One sheet of a servo motor's stator core, of which a stack 50 mm long is built. Sizes in mm from the axis.
- Rotor: ten poles, 84.6 across, up to 3000 rpm, so the field alternates at up to 250 Hz.
- Twelve coils, each wound in place on its own tooth by a needle, with 40 turns of 0.95 wire. The needle needs 2.4 between finished coils. Slot paper is 0.25 thick.
- Housing: aluminium, bore 120, with a keyway 4.4 wide and 0.9 deep at 240°. The core must stay gripped up to 130 °C and pass on 23.3 N m.
- End insulators locate by three pegs 2.4 across at radius 56.5, 120° apart, in line with teeth.
- The count per motor follows from the thickness; 12,000 motors a year.

At 250 Hz the sheet must be thin to limit eddy currents. I take 0.5 mm M400-50A, so a core has 100 sheets and the year needs 1.2 million: work for a progressive die.

The bore is 85.6, which leaves a running gap of 0.5. The teeth are 11 wide with parallel sides, so a coil fits evenly along the tooth. Slots reach from radius 44.5 to 53.5 at the tooth, and their mouths are 3.2 wide to let the needle in. About 4.7 of yoke remains behind the slots.

The outside is 120.2, for a shrink fit of 0.2 in the housing. Aluminium outgrows steel by 0.0014 a kelvin here, so some grip is left at 130 °C. The fit carries the torque; a tab 4 wide, which stands 0.5 above the sheet's edge, only clocks the core. Three 2.6 holes take the stacking pins first and the insulators' pegs later.

The part in CadQuery (millimetres):

```python
"""Stator lamination. Its tab clocks the stator in the frame; the shrink fit takes the torque."""

from math import cos, radians, sin
import cadquery as cq

BORE_D = 120
KEYWAY_ANGLE = 240
SHEET_T = 0.5
SHRINK_FIT = 0.2  # the frame loses 0.0014 of it a kelvin; at its least, 0.16, it grips up to 135 C
TEETH, STATOR_D, STATOR_BORE, STATOR_TAB = 12, BORE_D + SHRINK_FIT, 85.6, (4, 0.6)
TOOTH_W, TOOTH_TIP, TOOTH_ROOT, SLOT_MOUTH, TIP_T = 11, 44.5, 53.5, 3.2, 1
HALF_SLOT = 180 / TEETH
PEGS, PEG_R, PEG_HOLE = 3, 56.5, 2.6


def polar(r, angle):
    return r * cos(radians(angle)), r * sin(radians(angle))


def turned(point, angle):
    c, s = polar(1, angle)
    return point[0] * c - point[1] * s, point[0] * s + point[1] * c


def prism(points, height):
    """A polygon, extruded; a third number rounds that corner."""
    body = cq.Workplane("XY").polyline([p[:2] for p in points]).close().extrude(height)
    for x, y, *radius in points:
        if radius:
            body = body.edges(cq.selectors.NearestToPointSelector((x, y, height / 2))).fillet(radius[0])
    return body


def keyed_round(diameter, width, height):
    """A disc with a key that stands height above the frame's bore."""
    key = (
        cq.Workplane("XY")
        .center(BORE_D / 2 + height - 5 / 2, 0)
        .rect(5, width)
        .extrude(SHEET_T)
        .edges("|Z")
        .fillet(0.3)
        .rotate((0, 0, 0), (0, 0, 1), KEYWAY_ANGLE)
    )
    return cq.Workplane("XY").circle(diameter / 2).extrude(SHEET_T).union(key)


def slot_outline():
    """One slot, about the x axis, from inside the bore to the yoke."""
    r = STATOR_BORE / 2
    side = [(r - 1.5, -SLOT_MOUTH / 2), (r + TIP_T, -SLOT_MOUTH / 2, 0.3), (*turned((TOOTH_TIP, TOOTH_W / 2), -HALF_SLOT), 0.4),
            (*turned((TOOTH_ROOT, TOOTH_W / 2), -HALF_SLOT), 0.4)]
    return [*side, (TOOTH_ROOT / cos(radians(HALF_SLOT)), 0, 1), *[(x, -y, *radius) for x, y, *radius in side[::-1]]]


sheet = keyed_round(STATOR_D, *STATOR_TAB).cut(cq.Workplane("XY").circle(STATOR_BORE / 2).extrude(SHEET_T))

slot = prism(slot_outline(), SHEET_T)
for i in range(TEETH):
    sheet = sheet.cut(slot.rotate((0, 0, 0), (0, 0, 1), HALF_SLOT + i * 360 / TEETH))

sheet = (
    sheet.faces(">Z")
    .workplane(origin=(0, 0, 0))
    .polarArray(PEG_R, 0, 360, PEGS)  # for the stacking pins, then the insulators' pegs
    .hole(PEG_HOLE)
)

result = sheet
```
